This is the right hand of a greeting robot: it waves, points and holds out a leaflet. It has no drive of its own.

Datum: wrist centre; x to the robot's left (toward the body), y to the robot's rear (the back of the hand faces forward), z up.

- A collar, 56 mm outside with a 50 mm bore, ends at z −22. Two thread-forming 2.9 mm screws come through it along x at z −14.
- A cover for the back of the hand is glued on at y −42. It has pegs of 5 mm, 4 mm long, at x ±12, z −22.
- Payload 0.1 kg in the palm.
- A 25 N push on one fingertip must not break it.
- The shoulder's servo is at its limit, so weight counts.
- Children shake it; gloss paint.
- 50 a year.

With no drive, palm, four fingers and thumb can be one piece. I print it in PA12, because the palm should be hollow, and its cavity is wider than the mouth through which it opens. Neither a mould core nor a cutter would come out of that. The loose powder leaves through the same mouth.

A 49.7 mm spigot stands 14 mm into the collar, and both screws bite into its sides. The back is cut flat at y −42 for the cover, with 5.6 mm holes that give its pegs 0.6 mm of play.

The fingers are 57 to 74 mm long and 14.5 mm wide at the root. Their outer two phalanges lean 8° and 20°, so the hand looks relaxed and a leaflet lies in it. They stay solid: 25 N at 72 mm bends the root with 1,800 N mm. Its section modulus where it leaves the palm is about 380 mm³, so 5 MPa. The next knuckle is narrower, about 210 mm³, but 25 N at 41 mm bends it with only 1,025 N mm, so 5 MPa too. Both are far below what PA12 bears. All phalanges have 4 mm roundings.

The part in CadQuery (millimetres):

```python
"""Right hand."""

import math
import cadquery as cq

PILOT = 2.3
FAR = 600
COLLAR_D, COLLAR_H, COLLAR_BORE, COLLAR_SCREW_Z = 56, 22, 50, -14
PALM = [(-66, -29, 38, -13, 8, 4), (-54, -31, 38, -14, 15, 3.6), (-38, -31, 34, -14, 34, 3.2), (-COLLAR_H, -29, 29, -14, 56, 2.8)]
PALM_HOLLOW = [((40, 30), 10, -27, -24.5, (0, -20)), ((46, 30), 10, -42, -26, (1, -20)), ((48, 14), 6, -59, -40, (3, -29))]  # size, corner, floor, roof, middle
PALM_Y, KNUCKLE_Y, KNUCKLE_Z, FINGER_W = -29, -32, -63, 14.5
FINGERS = [(-21, 70), (-4, 74), (13, 67), (30, 57)]  # place across the hand, length
PHALANGES = [(0.42, 0), (0.31, 8), (0.27, 20)]  # share of the length, curl
HAND_PLATE_Y = -42
HAND_PLATE_Z = -22
HAND_PEG_D, HAND_PEG_PITCH, HAND_PEG_PLAY = 5, 24, 0.6  # two pegs place the plate, which is glued by its back


def ring_of(diameter, count, start=0):
    return [(diameter / 2 * math.cos(a), diameter / 2 * math.sin(a)) for a in (math.radians(start + 360 * k / count) for k in range(count))]


def pair(pitch, y=0):
    return [(-pitch / 2, y), (pitch / 2, y)]


def pad(size, radius, low, high, at=(0, 0)):
    """A rounded rectangle, extruded from low to high."""
    return (
        cq.Workplane("XY", origin=(at[0], at[1], low))
        .rect(*size)
        .extrude(high - low)
        .edges("|Z")
        .fillet(radius)
    )


def even(rows, count):
    """Rows at even steps, on curves that pass through the given ones and never overshoot them."""
    steps = [math.hypot(b[0] - a[0], max(abs(v - u) for u, v in zip(a[1:5], b[1:5]))) for a, b in zip(rows, rows[1:])]
    rates = [[(v - u) / h for u, v in zip(a, b)] for a, b, h in zip(rows, rows[1:], steps)]
    slopes = [rates[0], *([2 * p * q / (p + q) if p * q > 0 else 0 for p, q in zip(a, b)] for a, b in zip(rates, rates[1:])), rates[-1]]
    out = []
    for i in range(count):
        s, k = i * sum(steps) / (count - 1), 0
        while k < len(steps) - 1 and s > steps[k]:
            s, k = s - steps[k], k + 1
        t, h = s / steps[k], steps[k]
        out.append([(1 + 2 * t) * (1 - t) ** 2 * a + t * (1 - t) ** 2 * h * p + t * t * (3 - 2 * t) * b + t * t * (t - 1) * h * q
                    for a, b, p, q in zip(rows[k], rows[k + 1], slopes[k], slopes[k + 1])])
    return out


def sculpted(rows, count=16, around=28):
    """A smooth upright loft through rows; fullness 2 is an ellipse, 4 nearly square."""
    sections = []
    for z, x0, x1, y0, y1, n in even(rows, count):
        spokes = [(c, s, (abs(c) ** n + abs(s) ** n) ** (-1 / n)) for c, s in ring_of(2, around, 90 + 720 / around)]
        points = [cq.Vector((x1 if c > 0 else -x0) * c * r, (y1 if s > 0 else -y0) * s * r, z) for c, s, r in spokes]
        edge = cq.Edge.makeSpline(points, periodic=True, parameters=list(range(around + 1)))
        sections.append(cq.Wire.assembleEdges([edge]))
    return cq.Workplane(obj=cq.Solid.makeLoft(sections))


def digit(length):
    """Three phalanges that hang from a knuckle at the origin and curl toward +y."""
    finger = cq.Workplane("XY")
    y, z, width = 0, 0, FINGER_W
    for share, curl in PHALANGES:
        bone = (
            cq.Workplane("XY", origin=(0, 0, -share * length))
            .box(width, width - 0.5, share * length, centered=(True, True, False))
            .edges()
            .fillet(4)
            .rotate((0, 0, 0), (1, 0, 0), curl)
            .translate((0, y, z))
        )
        joint = cq.Workplane("YZ", origin=(0, y, z))
        knuckle = joint.cylinder(width - 2, (width - 3) / 2)
        pin = cq.Workplane("YZ", origin=(0, y, z)).cylinder(width + 1.4, 2)
        finger = bone if not finger.vals() or not isinstance(finger.val(), cq.Shape) else finger.union(bone)
        finger = finger.union(knuckle).union(pin)
        reach = share * length - 0.5
        y += reach * math.sin(math.radians(curl))
        z -= reach * math.cos(math.radians(curl))
        width -= 1
    return finger


def make_left_hand():
    hand = sculpted(PALM, count=8).translate((0, PALM_Y, 0))

    # the back rises in front of the collar
    back = (
        cq.Workplane("XZ", origin=(0, -COLLAR_D / 2 - 1.5, -20))
        .rect(44, 36)
        .extrude(-HAND_PLATE_Y + 1 - COLLAR_D / 2 - 1.5)
        .edges("|Y")
        .fillet(10)
    )
    hand = hand.union(back)
    hand = hand.cut(cq.Workplane("XZ", origin=(0, HAND_PLATE_Y, 0)).rect(2 * FAR, 2 * FAR).extrude(FAR))
    hand = hand.union(cq.Workplane("XY", origin=(0, 0, -COLLAR_H)).circle((COLLAR_BORE - 0.3) / 2).extrude(COLLAR_H - 8))

    for x, length in FINGERS:
        hand = hand.union(digit(length).translate((x, KNUCKLE_Y, KNUCKLE_Z)))
    thumb = (
        digit(58)
        .rotate((0, 0, 0), (0, 0, 1), -90)
        .rotate((0, 0, 0), (0, 1, 0), 8)
        .rotate((0, 0, 0), (1, 0, 0), -3)
        .translate((-24, -12, -38))
    )
    hand = hand.union(thumb)

    hand = hand.cut(pad((32, 42), 14, -COLLAR_H - 3, 0))
    for size, radius, low, high, at in PALM_HOLLOW:
        hand = hand.cut(pad(size, radius, low, high, at))

    hand = hand.cut(cq.Workplane("YZ", origin=(0, 0, COLLAR_SCREW_Z)).cylinder(COLLAR_BORE, PILOT / 2))
    pegs = (
        cq.Workplane("XZ", origin=(0, HAND_PLATE_Y + 5, 0))
        .pushPoints(pair(HAND_PEG_PITCH, HAND_PLATE_Z))
        .circle((HAND_PEG_D + HAND_PEG_PLAY) / 2)
        .extrude(FAR)
    )
    return hand.cut(pegs)


result = make_left_hand().mirror("YZ")
```
